The carriage lifts a plate robot's arm along a vertical rail. In mm: x outward from the tower's axis, y sideways, z above the arm's underside.

Ball block: 32 x 59 on y=17.5, centred on x=35, z=35.5; M3 threads 25 apart.

Lift nut at x=-33, y=0: body 20 x 16, flange under z=15, M3 shoulder screws 14 either side. The carriage only rests on it.

Arm: socket from x=58, y=-13 to 12.5, z=2 to 69; M3 from both sides at x=78, z=6.5/64.5.

Face y=-13: landing switch, M2 at x=-21.75/-12.25, z=22.6; clip, M3 at x=35, z=62; 3.4 loom into the arm.

Face x=-54: flag, M3 at y=7/14, z=19.5. Face x=12: chain plate, M3 at y=-8, z=48/60.

A sensor fills x<-49.5, y>18.5. Rubber stops meet z=2 at x=35, z=31 at x=-9.

Snagged: 92 N up at the nut, 78 N down at x=274. 400 yearly.

Three things meet here: a nut that must be free to drop away, a rail that guides, and an arm that hangs far out. One piece milled from aluminium 6061-T6 keeps them aligned; it is anodised black.

- Tail: 16 mm deep, as long as the nut's body. Its 21 mm bore leaves 0.5 mm round the nut, so the rail alone guides. Where the 8 mm root radii start, 92 x 37 / (33 x 16² / 6) gives 2.4 MPa.
- Head: 67 mm high, to back the whole 59 mm block. The block lies in a channel 2.5 mm deep and 32.5 mm wide, against one edge, which sets it upright.
- Tongue: 25.5 x 67 mm, filling the arm's socket for 34 mm, with threads on both sides.
- Groove: 7 x 7 mm along y=-13, so the loom enters the arm under its cover.
- Tail end: cut back 2.5 mm, to pass the sensor with 1 mm to spare.

The model, in FreeCAD:

```python
"""Carriage. Its tail rests on the nut, a shoulder of its head lies against the ball block, and its tongue goes into the arm."""

import math

import FreeCAD as App
import Part
from FreeCAD import Vector

MAST = (140, 60, 8)
MAST_Y = 40
SEAT = 1.5
WEB_Y = MAST_Y - MAST[2]
SCREW_X = -33
NUT_D = 20
NUT_PITCH = 28
NUT_FLOAT = 0.5
RAIL_X = 35
BLOCK_H = 16
BLOCK_PITCH = 25
BLOCK_W = 32
BLOCK_SEAT = 2.5
CHANNEL_W = 32.5
CHANNEL_X = RAIL_X + (CHANNEL_W - BLOCK_W) / 2
ARM_X = 58
ARM_W = 30
ARM_H = 71
COVER_T = 2
BACK_T = 2.5
SKIN = 2
FACE_Y = COVER_T - ARM_W / 2
BACK_Y = ARM_W / 2 - BACK_T
COVER_XS, SCREW_ZS = (78, 173, 268), (6.5, ARM_H - 6.5)
TAIL_X, TAIL_Z, TAIL_H, TAIL_R, HEAD_X, TONGUE_X, GROOVE, TAIL_STEP = -54, 15, 16, 8, 12, 92, 7, 6  # carriage
BLOCK_Y = WEB_Y + SEAT - BLOCK_H
CARRIAGE_Y = BLOCK_Y + BLOCK_SEAT
FLAG_YS = (7, 14)
LIFT_FLAG_Z = TAIL_Z + 4.5
CARRIAGE_CLIP = (RAIL_X, FACE_Y, 62)
CHAIN_Z = 54
CHAIN_PITCH = 12
CHAIN_PLATE_Y = -8
FEEL = 0.9
SWITCH_PITCH = 9.5
BUTTON = 1.5
BUTTON_X = 6
LANDING_X, LANDING_Z = SCREW_X + 10 + BUTTON_X, TAIL_Z + BUTTON - FEEL  # the switch on the carriage, pressed by the nut's flange
PITCH, CLEAR = {2: 0.4, 2.5: 0.45, 3: 0.5, 4: 0.7, 5: 0.8}, {2: 2.4, 2.5: 2.9, 3: 3.4, 4: 4.5}
COUNTERBORE_D, COUNTERBORE_H = 6, 4  # for M3 cap screws
X, Y, Z = Vector(1, 0, 0), Vector(0, 1, 0), Vector(0, 0, 1)


def level(points, z):
    return [(x, y, z) for x, y in points]


def square(pitch, x=0, y=0):
    return [(x + i * pitch / 2, y + j * pitch / 2) for i in (-1, 1) for j in (-1, 1)]


def drill(points, out, d, depth):
    """A cylinder at each point, going in against out."""
    return [Part.makeCylinder(d / 2, depth, Vector(p), out * -1) for p in points]


def tap(points, out, d, depth):
    """Blind threads, with the core hole two pitches deeper."""
    return drill(points, out, d, depth) + drill(points, out, d - PITCH[d], depth + 2 * PITCH[d])


def block(xs, ys, zs):
    return Part.makeBox(xs[1] - xs[0], ys[1] - ys[0], zs[1] - zs[0], Vector(xs[0], ys[0], zs[0]))


def either_side(size):
    return (-size / 2, size / 2)


def on_face(*points):
    return [Vector(x, FACE_Y, z) for x, z in points]


CARRIAGE_CHAIN_HOLES = [Vector(HEAD_X, CHAIN_PLATE_Y, CHAIN_Z + z) for z in either_side(CHAIN_PITCH)]
BLOCK_HOLES = [(x, FACE_Y, z) for x, z in square(BLOCK_PITCH, RAIL_X, ARM_H / 2)]
NUT_XY = [(SCREW_X + x, 0) for x in either_side(NUT_PITCH)]
FLAG_HOLES = [Vector(TAIL_X, y, LIFT_FLAG_Z) for y in FLAG_YS]
COVER_HOLES = [Vector(x, FACE_Y, z) for x in COVER_XS for z in SCREW_ZS]
ROOT_HOLES = [Vector(COVER_XS[0], ARM_W / 2, z) for z in SCREW_ZS]
LANDING_HOLES = [Vector(LANDING_X + x, FACE_Y, LANDING_Z + 7) for x in either_side(SWITCH_PITCH)]

top, back = ARM_H - SKIN, TAIL_Z + TAIL_H
head = Part.makePolygon(on_face(
    (HEAD_X, TAIL_Z - TAIL_R), (HEAD_X, SKIN),
    (TONGUE_X - 3, SKIN), (TONGUE_X, SKIN + 3),
    (TONGUE_X, top - 3), (TONGUE_X - 3, top),
    (HEAD_X, top), (HEAD_X, back + TAIL_R),
))
tail = Part.makePolygon(on_face(
    (HEAD_X - TAIL_R, back), (TAIL_X, back), (TAIL_X, TAIL_Z), (HEAD_X - TAIL_R, TAIL_Z),
))
bulge = TAIL_R * (1 - math.sqrt(0.5))  # from the corner's sides to the middle of its arc
upper = Part.Arc(*on_face((HEAD_X, back + TAIL_R), (HEAD_X - bulge, back + bulge), (HEAD_X - TAIL_R, back)))
lower = Part.Arc(*on_face((HEAD_X - TAIL_R, TAIL_Z), (HEAD_X - bulge, TAIL_Z - bulge), (HEAD_X, TAIL_Z - TAIL_R)))
side = Part.Wire(head.Edges + [upper.toShape()] + tail.Edges + [lower.toShape()])
carriage = Part.Face(side).extrude(Y * (CARRIAGE_Y - FACE_Y))

carriage = carriage.cut([
    block((ARM_X - 0.5, TONGUE_X), (BACK_Y, CARRIAGE_Y), (0, ARM_H)),
    block([CHANNEL_X + x for x in either_side(CHANNEL_W)], (BLOCK_Y, CARRIAGE_Y), (0, ARM_H)),
    block((TAIL_X, TAIL_X + TAIL_STEP), (BLOCK_Y, CARRIAGE_Y), (0, ARM_H)),  # passes the home sensor
    block((HEAD_X - TAIL_R, TONGUE_X), (FACE_Y, FACE_Y + GROOVE), [ARM_H / 2 + z for z in either_side(GROOVE)]),  # for the harness
])

holes = drill(BLOCK_HOLES, -Y, CLEAR[3], CARRIAGE_Y - FACE_Y)
holes += drill(BLOCK_HOLES, -Y, COUNTERBORE_D, COUNTERBORE_H)
holes += drill([(SCREW_X, 0, TAIL_Z)], -Z, NUT_D + 2 * NUT_FLOAT, TAIL_H)
holes += tap(level(NUT_XY, TAIL_Z), -Z, 3, 8)
holes += tap(FLAG_HOLES + CARRIAGE_CHAIN_HOLES, -X, 3, 6)
holes += tap([*COVER_HOLES[:2], CARRIAGE_CLIP], -Y, 3, 6)
holes += tap(LANDING_HOLES, -Y, 2, 4.5)
holes += tap([p - Y * BACK_T for p in ROOT_HOLES], Y, 3, 7)

result = carriage.cut(holes).removeSplitter()
Part.show(result)
```
